- Holds two parallel rods on which a 77 g weight slides, to trim a robot fish.
- Datum: the face of an upright tray, 6 mm thick, which carries the post. The lower rod's axis is height 0.
- Rods: 3 mm ground steel, 63 mm long, 16.5 mm out from the tray, at heights 0 and 14. They are held at one end only, so that the weight can be slid on from the other.
- The tray has 3.4 mm holes at the same two heights, reached from its far side.
- The weight's centre comes as far as 39 mm from the post's near face. At the other end of its travel, 12 mm along the rods are left for the post.
- Room outward from the tray: 24 mm.
- Fish held at any angle; bumps in transport. Dry. Make two a year.

The post has to keep two overhung rods parallel, so I make it one plain block of acetal, 8 × 21 × 23 mm, with both holes milled in one setting. Acetal grips a pressed steel rod without glue. The holes are 0.03 mm under the rods' size.

Held level, the weight loads the rods with 0.755 N × 39 = 29 N mm, which is next to nothing. A bump of 20 g makes it about 590 N mm at the post's face, and 15.1 N × 43 = 650 N mm about the middle of the holes, 4 mm further in. Shared by two rods in holes 8 mm deep, that is 6 × 325 / (3 × 8²) = 10.2 MPa. The load itself adds 7.55 / (3 × 8) = 0.3 MPa, which makes 10.5 MPa, still safe in acetal. The 8 mm also leaves 4 mm free before the weight touches the post.

Two M3 threads, 8 mm deep, face the tray at the rods' heights. They end 7 mm short of the rods, and two screws keep the block from turning.

CAD program (FreeCAD, mm):

```python
"""Guide post. The rods run along x, and the fish's left is +y. y = 0 is the middle of the tray's thickness, so the face that carries the post is at y = -3; the lower rod's axis is at z = 83."""

import FreeCAD as App
import Part
from FreeCAD import Vector

TRAY_Y = 3  # half its thickness
WEIGHT_GUIDE_D = 3
GUIDE_PRESS = 0.03
RAIL_Y = -19.5
RAILS_Z = (83, 97)
POST_T = 8
POST_END = -24
POST_Z = (78.5, 101.5)


def outward(side, x, y, z):
    """A place at (x, y, z) whose own z points to the left (1) or the right (-1)."""
    return App.Placement(Vector(x, y, z), App.Rotation(Vector(1, 0, 0), -90 * side))


def drill(shape, places, d, depth):
    """A flat-ended hole down from each of the places."""
    hole = Part.makeCylinder(d / 2, depth, Vector(0, 0, 0), Vector(0, 0, -1))
    return shape.cut([hole.transformed(place.toMatrix()) for place in places])


GUIDE_TIGHT = WEIGHT_GUIDE_D - GUIDE_PRESS
POST_TAP = 8

post = Part.makeBox(
    POST_T,
    -TRAY_Y - POST_END,
    POST_Z[1] - POST_Z[0],
    Vector(-POST_T / 2, POST_END, POST_Z[0]),
)
post = post.cut([
    Part.makeCylinder(GUIDE_TIGHT / 2, POST_T + 2, Vector(-POST_T / 2 - 1, RAIL_Y, z), Vector(1, 0, 0))
    for z in RAILS_Z
])
post = drill(post, [outward(1, 0, -TRAY_Y, z) for z in RAILS_Z], 3, POST_TAP)

result = post
Part.show(result)
```
